Needed: the large pulley of the first belt stage in a robot's tool drive, 500 a year. Heights are from the top face of the countershaft's upper bearing, which is 11 thick.

The belt is AT3 with 117 teeth, 20 wide, from -16.5 to 3.5, and comes from a 22-tooth pulley 67.1 away. The bearing's housing is a fixed round boss, 42 across, that rises to 4 right where the belt runs. The shaft is 15 across with a 5 mm key from 6.5 to 26.5. It offers a steel sleeve, 19 across, as a seat at 5, and an end screw with a 25 mm washer; the shaft ends at 27.5. Another belt passes below, up to -19.5. A motor plate hangs above at 7.5, from 33 mm off the axis outward.

The peak torque is 6.6 N m, reversing often. The belt should not tilt the bearings.

The housing stands where a plain hub would go, so the pulley becomes a bell. Its 106 teeth, 100.8 across, run from -17 to 4. This puts the belt's middle at -6.5, 1 mm from the middle of the upper bearing, and its pull hardly tilts the shaft.

From the rim a 4 mm web leads in to a bell of 44 inside, which clears the boss by 1 mm at the side and on top. The hub above it is 30 across and ends at 28, half a millimetre past the shaft, so the washer clamps it on the sleeve. The key bears at 29 MPa in the hub.

Reversing often asks for low inertia: hence aluminium 6061-T6, with the rim bored to 91, which leaves 3.9 under the teeth. It is turned from bar, broached and hobbed.

The model, in CadQuery:

```python
"""Idler pulley. z counts from the robot's floor; the top face of the upper bearing, the brief's zero, is at BALL_TOP = 296.5."""

import math
import cadquery as cq

LEAD_IN = 0.5
KEY_SEAT = {4: (2.5, 1.8), 5: (3, 2.3), 6: (3.5, 2.8)}  # DIN 6885: depth in the shaft, in the hub
BELT = {"J3": (5, 130, 32, 32, 16, 261), "J4 first": (3, 117, 22, 106, 20, 280), "J4 second": (3, 133, 26, 95, 25, 226.5)}
FLANK = 25  # degrees
AT = {  # under and back: the belt's two faces from its cords; tooth: its tip width and height; groove: floor width and depth; round: the pulley's tip radius
    5: dict(under=0.61, back=0.89, tooth=(2.5, 1.2), groove=(2.7, 1.25), round=0.5),
    3: dict(under=0.21, back=0.59, tooth=(1.5, 1), groove=(1.6, 1.05), round=0.15),
}
IDLER_Z, IDLER_T, IDLER_WEB, IDLER_BELL, IDLER_RIM_BORE, IDLER_HUB, IDLER_SLEEVE = 279.5, 21, 4, (44, 52), 91, 30, 5
SHAFT_D = 15
SHAFT_END = 28
SHAFT_KEY = (5, 20)
BALL_B = 11
BALL_Z = 254.5
BALL_GAP = 20


def polar(r, angle):
    return r * math.cos(math.radians(angle)), r * math.sin(math.radians(angle))


def slope(angle):
    return math.tan(math.radians(angle))


def pitch_r(pitch, teeth):
    return pitch * teeth / (2 * math.pi)


BALL_TOP = BALL_Z + 2 * BALL_B + BALL_GAP


def tip_r(pitch, teeth):
    return pitch_r(pitch, teeth) - AT[pitch]["under"]


def groove_width(pitch):
    """The width, on the pitch line, of the hob's tooth."""
    floor, depth = AT[pitch]["groove"]
    return floor + 2 * (depth + AT[pitch]["under"]) * slope(FLANK)


def groove_half_angle(pitch, teeth, r):
    """Half the angle of a hobbed groove at the radius r."""
    circle, flank = pitch_r(pitch, teeth), math.radians(FLANK)
    roll = math.acos(min(1, circle * math.cos(flank) / r))
    return math.degrees(groove_width(pitch) / (2 * circle) - math.tan(flank) + flank + math.tan(roll) - roll)


def toothed_plan(pitch, teeth):
    """An AT pulley: flared grooves with rounded edges, the first toward +x."""
    tip, root = tip_r(pitch, teeth), tip_r(pitch, teeth) - AT[pitch]["groove"][1]
    points = [polar(r, 360 * k / teeth + side * groove_half_angle(pitch, teeth, r)) for k in range(teeth) for r, side in ((tip, -1), (root, -1), (root, 1), (tip, 1))]
    return (
        cq.Sketch()
        .polygon([*points, points[0]])
        .vertices()
        .filter(lambda v: math.hypot(v.X, v.Y) > (tip + root) / 2)
        .fillet(AT[pitch]["round"])
        .reset()
    )


def idler_profile():
    """A bell over the countershaft's upper bearing, so that the belt pulls in line with it. Its hub stands on a steel sleeve."""
    bore, hub, room, (inner, outer) = SHAFT_D / 2, IDLER_HUB / 2, IDLER_RIM_BORE / 2, (d / 2 for d in IDLER_BELL)
    ceiling, head, rim = BALL_TOP + IDLER_SLEEVE, BALL_TOP + SHAFT_END, IDLER_Z + IDLER_T
    return [(bore, ceiling + LEAD_IN), (bore + LEAD_IN, ceiling), (inner, ceiling), (inner, rim - IDLER_WEB), (room, rim - IDLER_WEB), (room, rim),
            (outer, rim), (outer, ceiling + IDLER_WEB), (hub, ceiling + IDLER_WEB), (hub, head), (bore, head)]


pitch, _, _, teeth = BELT["J4 first"][:4]
key_width = SHAFT_KEY[0]
key_reach = SHAFT_D / 2 + KEY_SEAT[key_width][1]

toothed_rim = (
    cq.Workplane("XY", origin=(0, 0, IDLER_Z))
    .placeSketch(toothed_plan(pitch, teeth).circle(IDLER_RIM_BORE / 2, mode="s"))
    .extrude(IDLER_T)
)
bell = cq.Workplane("XZ").polyline(idler_profile()).close().revolve(360, (0, 0), (0, 1))
keyway = (
    cq.Workplane("XY", origin=(0, 0, BALL_TOP))
    .center(key_reach / 2, 0)
    .rect(key_reach, key_width)
    .extrude(SHAFT_END)
)

result = toothed_rim.union(bell).cut(keyway)
```
